- Top of a small tower on a toy car. It joins three things: the tower, the solar panel, and a brace that comes up from the nose.
- Datum: the middle of the tower's top, 15 mm square, with a dovetail groove across the car (3 mm at the face, 4.1 mm inside, 2.7 mm deep).
- Panel connector: straight above the datum, with a square dovetail peg 2.55 mm high, 3.1 mm at the neck and 4.2 mm at the head. It slides in along the car.
- Brace pin: 15 mm ahead of the datum, on a dovetail foot of the same section, 15 mm long, which also slides in along the car.
- The panel lies on the piece and ends 7.5 mm ahead of the datum.
- The brace is pushed on and pulled off its pin by hand with about 20 N.
- Two per car, 40,000 a year.

Peg and foot both slide in along the car and share a centre line, so one groove along the whole top takes them both. The plate is 30 x 15 mm: the rear half sits on the tower with a peg underneath, and the front half reaches forward, clear of the panel, for the brace.

At 5 mm thick it keeps 2.3 mm under the groove. Pulling the brace off puts 20 N at 15 mm from the peg, or 300 N mm. The two outer walls alone, 1.4 x 5 mm, have 11.7 mm³ and would see 26 MPa, which PA6 stands; the middle strip helps.

Four pockets from below core the plate to a 1.4 mm top skin. It is injection moulded. Two slides meet in the long groove and two more form the pockets, so the plastic runs between those to the peg.

The model, in CadQuery:

```python
"""Tower plate. A groove along the top, a peg under the rear half.

The origin is the middle of the underside, 7.5 mm ahead of the datum; x runs rearward, z up.
"""

import math
import cadquery as cq

GRID = 15
HALF = GRID / 2
MOUTH = 3
NECK = 0.6  # depth over which it keeps that width
WIDE = 4.1  # the groove's full width
FLARE = 2.1  # depth at which it is widest
GROOVE_DEPTH = 2.7
PEG_H = 2.55
GRIP = 0.1  # pegs and tongues are so much wider than their grooves, which spring open
LEAD_IN = 0.3
WALL = 1.4  # left round the pockets of cored blocks
DRAFT = 1
GATE_RECESS_W, GATE_RECESS, GATE_RECESS_R = 2, 0.4, 0.3  # keeps a gate's stub under a fitting face
POCKET_R = 0.4
PLATE_L, PLATE_T = 2 * GRID, 5


def dovetail(play, top, length):
    """A bar along x of the system's section, wider than a groove's by play, and rounded from its widest line to its top."""
    neck, head, radius = (MOUTH + play) / 2, (WIDE + play) / 2, top - FLARE
    bend = radius * math.sqrt(0.5)
    return (
        cq.Workplane("YZ")
        .moveTo(-head, FLARE)
        .lineTo(-neck, NECK)
        .lineTo(-neck, 0)
        .lineTo(neck, 0)
        .lineTo(neck, NECK)
        .lineTo(head, FLARE)
        .threePointArc((head - radius + bend, FLARE + bend), (head - radius, top))
        .lineTo(radius - head, top)
        .threePointArc((radius - head - bend, FLARE + bend), (-head, FLARE))
        .close()
        .extrude(length / 2, both=True)
    )


def peg():
    """The square peg, which enters a groove either way."""
    bar = dovetail(GRIP, PEG_H, GRID)
    corners = cq.Workplane().polygon(4, 2 * (WIDE + GRIP - LEAD_IN)).extrude(PEG_H)
    return bar.intersect(bar.rotate((0, 0, 0), (0, 0, 1), 90)).intersect(corners)


def gated_peg():
    """A peg through which its piece is filled; the recess runs the way that the mould opens."""
    gate_recess = (
        cq.Workplane(origin=(0, 0, PEG_H))
        .box(GATE_RECESS_W, HALF, 2 * GATE_RECESS)
        .edges("|Y")
        .fillet(GATE_RECESS_R)
    )
    return peg().cut(gate_recess)


pocket_w = HALF - WIDE / 2 - 2 * WALL
pockets = (
    cq.Workplane()
    .rarray(GRID - WALL / 2, GRID - 2 * WALL - pocket_w, 2, 2)
    .placeSketch(cq.Sketch().rect(GRID - 1.5 * WALL, pocket_w).vertices().fillet(POCKET_R))
    .extrude(PLATE_T - WALL, taper=DRAFT)
)
groove = dovetail(0, GROOVE_DEPTH, PLATE_L).rotate((0, 0, 0), (1, 0, 0), 180).translate((0, 0, PLATE_T))

plate = (
    cq.Workplane()
    .box(PLATE_L, GRID, PLATE_T, centered=(True, True, False))
    .cut(pockets)
    .cut(groove)
    .union(gated_peg().rotate((0, 0, 0), (1, 0, 0), 180).translate((HALF, 0, 0)))
)

result = plate
```
